The last gear of a toy tank's wheel drive turns the wheel's axle, a 5 mm hardened steel pin with a knurl where the gear sits. It has 38 teeth and is driven by a 12-tooth pinion of module 0.5, 20° flanks and profile shift +0.3, on an axis 12.5 mm away. Taking the housing's outer wall as zero, the pinion's teeth lie from 1.8 to 5.6 mm inward, and there the larger wheel moulded to it begins. Outside the housing the wheel's driver is pressed on the same axle, 0.3 mm off the end of the housing's bearing. When the motor stalls, 0.06 N·m has to pass from teeth to axle. It runs at up to 600 rpm in a plastic housing. We need 400,000 a year.

At stall the teeth carry 0.06 N·m over 9.5 mm, or 6.3 N, which is easy for acetal 3 mm wide. The profile shift is -0.3, the counterpart of the pinion's, so the centres stay at 12.5 mm.

The hard part is the grip on the axle. The bore is 4.92 mm for a press fit on the knurl, and a hub 8.4 mm across makes it 4.9 mm long instead of 3. The hub points to the housing wall and ends 0.2 mm from it, so it also stops the axle from sliding outward; inward, the driver stops it after 0.3 mm. The toothed face keeps 0.5 mm from the neighbouring wheel, and still 0.2 mm with the axle fully inward.

A ring groove 1.4 mm deep in the flat face leaves a rim, web and hub of 1.6 to 2 mm. With such even walls the moulded gear shrinks evenly and stays round. Lead-ins at both ends of the bore help the press.

The model, in CadQuery:

```python
"""Output gear. Its flat face is at z = 0, 5.1 mm from the inside of the housing's outer wall; Z points toward that wall."""

from math import acos, cos, degrees, pi, radians, sin, tan
import cadquery as cq

PIN_DRAFT = 0.6
AXLE_D = 5
MODULE, SHIFT, FACE, STEP = 0.5, 0.3, 3, 3.5
OUTPUT_Z = 38
FIRST_GEAR = 31.5
CASE_HALF = 44.8
CASE_WALL = 1.2


def polar(r, angle):
    return (r * cos(radians(angle)), r * sin(radians(angle)))


def lean(height, draft):
    return height * tan(radians(draft))


def turned(profile):
    """Revolves a profile of (radius, z) about the z axis."""
    return cq.Workplane("XZ").polyline(profile).close().revolve(360, (0, 0, 0), (0, 1, 0))


def post(d, z0, z1, draft=PIN_DRAFT):
    """A round boss from its root at z0 to its tip at z1, where it is d across."""
    return turned([(0, z0), (d / 2 + lean(abs(z1 - z0), draft), z0), (d / 2, z1), (0, z1)])


def root_r(module, z, shift):
    return module * (z / 2 - 1.25 + shift)


def teeth(z, shift, module=MODULE):
    """Outline of involute teeth, the first on +X, each 0.1 module thin for backlash."""
    flank = radians(20)
    base, tip, root = module * z / 2 * cos(flank), module * (z / 2 + 0.9 + shift), root_r(module, z, shift)
    involute = lambda a: tan(a) - a
    half = lambda r: degrees((pi / 2 + 2 * shift * tan(flank) - 0.1) / z + involute(flank) - involute(acos(base / max(r, base))))
    start, pitch = max(base, root), 360 / z
    middle = (start + tip) / 2
    outline = cq.Workplane("XY").moveTo(*polar(root, -half(root)))
    for k in range(z):
        a = k * pitch
        if k > 0:
            outline = outline.lineTo(*polar(root, a - half(root)))
        if start > root:
            outline = outline.lineTo(*polar(start, a - half(start)))
        outline = (
            outline.threePointArc(polar(middle, a - half(middle)), polar(tip, a - half(tip)))
            .lineTo(*polar(tip, a + half(tip)))
            .threePointArc(polar(middle, a + half(middle)), polar(start, a + half(start)))
        )
        if start > root:
            outline = outline.lineTo(*polar(root, a + half(root)))
    return outline.close()


def bore(z0, z1, d):
    """A hole for a pin or axle, with a lead-in at each end."""
    return turned([(0, z0), (d / 2 + 0.3, z0), (d / 2, z0 + 0.3), (d / 2, z1 - 0.3), (d / 2 + 0.3, z1), (0, z1)])


top = CASE_HALF - CASE_WALL - 0.2 - FIRST_GEAR - 2 * STEP
result = (
    teeth(OUTPUT_Z, -SHIFT)
    .extrude(FACE)
    .union(post(AXLE_D + 3.4, FACE, top))
    .cut(turned([(AXLE_D / 2 + 1.8, 0), (7.1, 0), (6.9, 1.4), (AXLE_D / 2 + 2, 1.4)]))
    .cut(bore(0, top, AXLE_D - 0.08))
)
```
